A submersible's crew climb in through a short upright neck on top of the pressure hull. This part is the neck's upper length.
- It stands on a ring of 660 mm outside diameter, 31.75 mm thick, whose top is the datum, z = 0.
- It carries the hatch's sealing ring, 680 mm outside and 520 mm inside, whose underside lies at z = 147.5 mm.
- The joints to both are watertight and permanent, and two hinge plates are fixed to its outside.
- The sea presses on the outside with 3.0 MPa, and on the closed lid above.
- Latch arms sweep a radius of 246 mm inside it.
- Salt water, -10 to 40 °C; two a year.

Pressure from outside and the lid's load from above decide the wall. In 12.7 mm S355 the hoop stress is 3.0 × 330 / 12.7 = 78 MPa, and the end load of about 1,030 kN adds 40 MPa. The worst place is the foot, where the thick ring holds the wall back. If that ring were rigid, bending would add 1.8 × 78 = 140 MPa, so about 180 MPa in all, half of yield. In 9.5 mm plate the same sum comes to about 240 MPa, which I don't want beside a weld.

The outside matches the ring below at 660 mm, and the inside, 634.6 mm, leaves the latch arms ample room. No tube of this size is worth buying for two a year. A strip 147.5 mm wide is rolled to a ring and welded along one seam, with square ends for the two girth welds.

The model, in build123d:

```python
"""Trunk."""

from build123d import *

T19 = 19.05
T13 = 12.7
TRUNK_R = 330
TRUNK_T = T13
TRUNK_JOINT_Z = 700
SILL_Z = 865  # sealing face
FACING = 1.5
RING_T = T19 - FACING


def rod(d, length, start, along):
    return Solid.make_cylinder(d / 2, length, Plane(origin=start, z_dir=along))


def cross_hole(d, centre, along, length=100):
    """Drills right through, square to the piece's axis."""
    add(rod(d, length, Vector(centre) - along * (length / 2), along), mode=Mode.SUBTRACT)


d = 2 * TRUNK_R
wall = TRUNK_T
start = 0
end = SILL_Z - RING_T - TRUNK_JOINT_Z
bolts = ()

with BuildPart() as length:
    with BuildSketch(Plane.XY.offset(start)):
        Circle(d / 2)
        Circle(d / 2 - wall, mode=Mode.SUBTRACT)
    extrude(amount=end - start)
    for size, z, along in bolts:
        cross_hole(size, (0, 0, z), along)

result = length.part
```
